A laser distance head spins at 300 rpm on top of a cleaning robot. It needs a light cover that turns with it and keeps out dust and stray light. 100,000 a year.

Datum: spin axis, on top of two posts at (±20, 6); the beams leave toward -y, z is up.
- The posts take 2.2 mm screws from below.
- The head's board fits in a radius of 24.5 mm up to z = 8. Its block is 32 mm wide, from y = -11 to 2, and 23.6 mm high.
- Two lens barrels end at y = -21.5, z = 19.1: 5 mm across at x = 12 and 7 mm at x = -12. Nothing may block their view.
- A drive belt runs just below z = 0, out to a radius of 28.5 mm.
- A fixed guard surrounds everything, with a radius of 32.3 mm and a ceiling at z = 27.7.
- Inside it, on the -x side, a fixed light barrier reaches in to a radius of 29.9 mm. Its top is at z = 0.4.

The cover must clear a tall head inside a low guard, so walls are thin: 1.6 mm at side and roof. The outside is 29.5 mm in radius at the foot and ends at z = 26.4. That leaves 2.8 mm to the guard's wall and 1.3 mm to its ceiling, enough for a rotor that wobbles a little. Inside, the roof clears the head by 1.2 mm. The skirt stops at z = 0.8, above the belt. Its closest fixed neighbour is the light barrier, which it passes 0.4 mm higher and 0.4 mm further in.

Dark PC-ABS blocks stray light and stays stiff at this thickness. It is injection moulded, and the side leans 0.5 mm inward for release.

Two round ports, 6 and 8 mm, leave 0.5 mm round each lens barrel. One slide forms both, as they face the same way.

Two legs hang from the roof to the posts and take the screws, so no screw head shows above. They are hollow from the top down to the screw's hole, because solid legs would leave sink marks in the roof.

The model, in CadQuery:

```python
"""Lidar hood. Heights count from the floor under the robot: the top of the posts, z = 0 in the brief, is at z = 73.9 here."""

import math
import cadquery as cq

DRAFT = 1.0
SHEET = 2.0
SMALL_PILOT = 1.75
SMALL_BOSS = 5.0
TABLE_Z = 70.3
HOOD_FOOT_Z = TABLE_Z + SHEET + 1.6
ROTOR_R = 29.5
ROTOR_TOP = 100.3
OPTIC_Z = 93.0
OPTIC_X = 12.0
ROTOR_SCREWS = ((20, 6), (-20, 6))


def turn(*corners):
    """Revolves an outline of (radius, height) about the Z axis."""
    return cq.Workplane("XZ").polyline(corners).close().revolve(360, (0, 0, 0), (0, 1, 0))


def drafted(r, length):
    """Radius left after so much length at the draft angle."""
    return r - length * math.tan(math.radians(DRAFT))


def hood_bore():
    """Upper and lower end of the hood's inner wall: radius and height."""
    return (ROTOR_R - 2.1, ROTOR_TOP - 1.6), (ROTOR_R - 1.6, TABLE_Z + 4.4)


upper, lower = hood_bore()
shoulder_z = HOOD_FOOT_Z + 4.4
seat_z = HOOD_FOOT_Z + 6

hood = (
    turn((ROTOR_R, lower[1]), (ROTOR_R - 0.5, ROTOR_TOP), (0, ROTOR_TOP), (0, upper[1]), upper, lower)
    .edges(cq.selectors.RadiusNthSelector(0))
    .fillet(1)
    .faces(">Z")
    .edges()
    .fillet(2.5)
)

post = turn(
    (0, upper[1]),
    (7.4 / 2, upper[1]),
    (drafted(7.4 / 2, upper[1] - shoulder_z), shoulder_z),
    (SMALL_BOSS / 2, shoulder_z),
    (drafted(SMALL_BOSS / 2, shoulder_z - HOOD_FOOT_Z), HOOD_FOOT_Z),
    (0, HOOD_FOOT_Z),
)
screw_hole = turn(
    (0, ROTOR_TOP),
    (4.8 / 2, ROTOR_TOP),
    (drafted(4.8 / 2, ROTOR_TOP - seat_z), seat_z),
    (SMALL_PILOT / 2, seat_z),
    (SMALL_PILOT / 2, HOOD_FOOT_Z),
    (0, HOOD_FOOT_Z),
)
for x, y in ROTOR_SCREWS:
    hood = hood.union(post.translate((x, y, 0))).cut(screw_hole.translate((x, y, 0)))

optic_ports = (
    cq.Workplane("XZ", origin=(0, -15, 0))
    .moveTo(OPTIC_X, OPTIC_Z)
    .circle(6 / 2)
    .moveTo(-OPTIC_X, OPTIC_Z)
    .circle(8 / 2)
    .extrude(ROTOR_R + 1 - 15)
)

result = hood.cut(optic_ports)
```
